Close the rear left corner of a gallery robot's body against drips, between side shell, rear cover and roof, for 20 robots a year; x runs left from the centre plane, y rearward, z up from the floor, and the corner spans z 153 to 532. The shell's skin stands at x 182 at its lower edge, z 285, at 232 at z 378 and 161 at z 480, and its rear edge at y 277 up to z 450, then runs in to y 222 at the roof, where its flange reaches inward to x 112; the 2 mm rear cover ends at x 138, its outer face upright at y 331 to z 418 and then sloping to y 230 at the top, with 4.5 mm screw holes at x 128, z 185 and 400. Below the shell the tub's side wall, x 175 to 178, ends at y 277 too. Foam tape 3 mm thick seals the joint to tub, shell and roof and wants 1 mm of squeeze; foam of the same thickness and squeeze lies under the foot, on the tub's rim and the bumper plate at z 151. The corner comes off together with the rear cover.

The skin must blend two different profiles, so it curves both ways and changes at every height. For 20 a year that means sintered PA12, filled and painted, with no mould.

Each level section is a quarter oval from shell to cover. The wall is 3 mm, and the hollow opens toward the middle of the robot. Above z 478 the section is too narrow to be worth hollowing and stays solid.

The front is closed and stands 2 mm off the edge of tub and shell, measured square to it, so the 3 mm tape is squeezed by 1 mm and has a full face to stick to. At the top a finger carries that face along the roof's rear edge to x 104, past the inner end of the shell's flange at 112.

Toward the cover, a 3 mm lip reaches 8 mm under its edge from foot to top, with 0.25 mm for adhesive. Two 10 mm thick blocks behind the screw holes take M4 inserts and hold the corner while the bond cures.

The model, in build123d:

```python
"""Left cap."""

import math
from functools import cache
from build123d import *

SHEET = 2
TUB_ENDS = (-330, 300)
TUB_SIDE_SPAN = (-160, 277)
WALL = 3
SEAM = 0.8
GLUE = 0.25
SEAL_T, SEAL_SQUEEZE = 3, 1
SEAL_GAP = SEAL_T - SEAL_SQUEEZE
SKIRT_Z = 153
ROOF_Z = 532
SHELL_LINE = [(181, 286), (223, 335), (233, 378), (222, 417), (158, 478), (142, ROOF_Z + WALL / 2), (112, ROOF_Z + WALL / 2)]
SHELL_RADII = [40, 70, 40, 70, 5]
SHELL_ENDS = [(270, *TUB_SIDE_SPAN), (296, *TUB_SIDE_SPAN), (350, -156, 277), (400, -136, 277), (450, -114, 277), (480, -112, 268), (508, -112, 246), (526, -112, 222), (535, -112, 222)]
CAP_LIP = 130
CAP_FINGER = 104
ROOF_ENDS = (-122, 222)
TAIL_HALF, TAIL_Y, TAIL_KNEE, TAIL_BROW = 138, 331, 452, 230
CAP_SCREWS = [(128, z) for z in (185, 400)]
INSERTS = {3: (4, 5), 4: (5, 6)}  # thread: hole and length of the heat-set insert
Y = Vector(0, 1, 0)


def spaced(first, last, count):
    return [first + (last - first) * k / (count - 1) for k in range(count)]


def blend(rows, station):
    """The row at any station, on curves through the given rows that never overshoot them."""
    rates = [[(v - u) / (b[0] - a[0]) for u, v in zip(a, b)] for a, b in zip(rows, rows[1:])]
    slopes = [rates[0], *([2 * p * q / (p + q) if p * q > 0 else 0 for p, q in zip(a, b)] for a, b in zip(rates, rates[1:])), rates[-1]]
    k = max(0, min(len(rows) - 2, sum(row[0] <= station for row in rows) - 1))
    step = rows[k + 1][0] - rows[k][0]
    t = (station - rows[k][0]) / step
    return [(1 + 2 * t) * (1 - t) ** 2 * a + t * (1 - t) ** 2 * step * p + t * t * (3 - 2 * t) * b + t * t * (t - 1) * step * q
            for a, b, p, q in zip(rows[k], rows[k + 1], slopes[k], slopes[k + 1])][1:]


def rod(at, way, diameter, length):
    return Solid.make_cylinder(diameter / 2, length, Plane(origin=at, z_dir=way))


def block(xs, ys, zs):
    (x0, x1), (y0, y1), (z0, z1) = sorted(xs), sorted(ys), sorted(zs)
    return Solid.make_box(x1 - x0, y1 - y0, z1 - z0, Plane((x0, y0, z0)))


def insert_hole(at, way, thread):
    hole, length = INSERTS[thread]
    return rod(at, way, hole, length + 3)


def loop(*runs):
    """A closed wire: each run is a list of points, splined if longer than two, and lines join the runs."""
    edges = []
    for run, following in zip(runs, (*runs[1:], runs[0])):
        if len(run) > 2:
            edges.append(Edge.make_spline(run, parameters=list(range(len(run)))))
        elif len(run) == 2:
            edges.append(Edge.make_line(*run))
        if (Vector(run[-1]) - Vector(following[0])).length > 1e-6:
            edges.append(Edge.make_line(run[-1], following[0]))
    return Wire(edges)


class Fold:
    """The section of a bent sheet, from the corners of its mid-line and the inside radii."""

    def __init__(self, corners, radii, thickness):
        self.thickness, self.runs, self.length = thickness, [], 0
        points = [complex(*c) for c in corners]
        ways = [(b - a) / abs(b - a) for a, b in zip(points, points[1:])]
        here = points[0]
        for corner, way, onward, radius in zip(points[1:], ways, ways[1:], radii):
            turn, radius = math.atan2((onward / way).imag, (onward / way).real), radius + thickness / 2
            back = radius * math.tan(abs(turn) / 2)
            self.extend(here, way, abs(corner - here) - back, 0)
            self.extend(corner - way * back, way, radius * abs(turn), math.copysign(1 / radius, turn))
            here = corner + onward * back
        self.extend(here, ways[-1], abs(points[-1] - here), 0)

    def extend(self, start, way, length, curvature):
        self.runs.append((self.length, length, start, way, curvature))
        self.length += length

    def at(self, distance, aside=0.0):
        """The point so far along the mid-line and so far to its left."""
        begin, _, start, way, curvature = next((r for r in reversed(self.runs) if r[0] <= distance), self.runs[0])
        turn = complex(math.cos(curvature * (distance - begin)), math.sin(curvature * (distance - begin)))
        point = start + (way * (turn - 1) / (1j * curvature) if curvature else way * (distance - begin)) + 1j * way * turn * aside
        return point.real, point.imag

    def strip(self, plane, depth, runs=slice(None), layer=None):
        """The section on `plane`, drawn out `depth` along its normal; or a layer between two distances to the left of its mid-line."""
        runs, edges, layer = self.runs[runs], [], layer or (self.thickness / 2, -self.thickness / 2)
        spot = lambda distance, aside: plane.from_local_coords(self.at(distance, aside))
        for begin, length, _, _, curvature in runs:
            for side in layer:
                a, m, b = (spot(begin + length * f, side) for f in (0, 0.5, 1))
                edges.append(Edge.make_three_point_arc(a, m, b) if curvature else Edge.make_line(a, b))
        edges += [Edge.make_line(*(spot(end, side) for side in layer)) for end in (runs[0][0], runs[-1][0] + runs[-1][1])]
        return Solid.extrude(Face(Wire.combine(edges)[0]), plane.z_dir * depth)

    def trim(self, distances, edge, far):
        """What is cut away from a section in XZ beyond y = edge(distance), square to the sheet."""
        corner = lambda s, aside, y: (self.at(s, aside)[0], y, self.at(s, aside)[1])
        return Solid.make_loft([Wire.make_polygon([corner(s, 5, edge(s)), corner(s, -5, edge(s)), corner(s, -5, far), corner(s, 5, far)]) for s in distances])

    def square_cut(self, distance, *corners):
        """The corners of a notch that ends square to the sheet, so far along it."""
        return [self.at(distance, -4), self.at(distance, 4), *corners]


def across_x(x):
    """The YZ plane at x; its normal points to +X."""
    return Plane.YZ.offset(x)


SHELL = Fold(SHELL_LINE, SHELL_RADII, WALL)
TAIL = Fold([(TUB_ENDS[1] + 64, SKIRT_Z + 1), (TAIL_Y - 1, SKIRT_Z + 1), (TAIL_Y - 1, TAIL_KNEE), (TAIL_BROW, ROOF_Z + 1), (182, ROOF_Z + 1)], [3, 70, 6], SHEET)
SIDE_ROWS = [(SKIRT_Z - 5, 182), (258, 182), *((z, x) for x, z in (SHELL.at(s, -WALL / 2) for s in spaced(12, SHELL.runs[-2][0], 24))), (ROOF_Z + 5, 142.5)]
TAIL_ROWS = [(SKIRT_Z - 5, TAIL_Y), *((z, y) for y, z in (TAIL.at(s, -1) for s in spaced(TAIL.runs[3][0] - 20, TAIL.runs[5][0], 12)))]


def cap_front(z, gap):
    """The y of a face that stands so far off the side shell's rear edge."""
    edge = lambda height: blend(SHELL_ENDS, max(height, 270))[1]
    return edge(z) + gap * math.hypot(1, (edge(z + 1) - edge(z - 1)) / 2)


def lean(rows, z):
    """The level thickness of a sloping wall that is 1 thick."""
    return math.hypot(1, (blend(rows, z + 3)[0] - blend(rows, z - 3)[0]) / 6)


def cap_section(z, wall):
    """A quarter oval from the side shell round to the rear cover."""
    outer_x, inner_x, front = blend(SIDE_ROWS, z)[0], TAIL_HALF + SEAM, cap_front(z, SEAL_GAP)
    rear = max(blend(TAIL_ROWS, z)[0], front + 5)
    wide, deep = outer_x - inner_x - wall * lean(SIDE_ROWS, z), rear - front - wall * lean(TAIL_ROWS, z)
    first, last = math.asin((cap_front(z, SEAL_GAP + wall) - front) / deep), math.pi / 2 + (0.2 if wall else 0)
    curve = [(inner_x + wide * math.cos(a), front + deep * math.sin(a), z) for a in spaced(first, last, 7)]
    return loop(curve, [(curve[-1][0], curve[0][1], z)])


CAP_HEIGHTS, CAP_HEAD_Y, CAP_HEAD_Z = spaced(SKIRT_Z, ROOF_Z, 80), ROOF_ENDS[1] + SEAL_GAP, SHELL_ENDS[-2][0]


@cache
def make_left_cap():  # rear corner
    with BuildPart() as cap:
        add(Solid.make_loft([cap_section(z, 0) for z in CAP_HEIGHTS]))
        add(Solid.make_loft([cap_section(z, WALL) for z in spaced(SKIRT_Z + WALL, 478, 24)]), mode=Mode.SUBTRACT)
        # A lip is bonded under the rear cover's edge from foot to top; there a finger carries the tape on along the roof
        under = SHEET / 2 + GLUE
        add(TAIL.strip(across_x(CAP_LIP), TAIL_HALF + WALL - CAP_LIP, slice(2, 6), (under, under + WALL)))
        add(block((CAP_LIP, TAIL_HALF + WALL), (TAIL_Y - SHEET - GLUE - WALL, TAIL_Y - SHEET - GLUE), (SKIRT_Z, SKIRT_Z + 10)))
        add(block((CAP_FINGER, TAIL_HALF + WALL), (CAP_HEAD_Y, CAP_HEAD_Y + 5), (CAP_HEAD_Z, ROOF_Z - GLUE)))
        for x, z in CAP_SCREWS:
            add(block((x - 7, TAIL_HALF + 5), (TAIL_Y - SHEET - 10, TAIL_Y - SHEET), (z - 9, z + 9)))
            add(insert_hole((x, TAIL_Y - SHEET, z), -Y, 4), mode=Mode.SUBTRACT)
    return cap.part


result = make_left_cap()
```
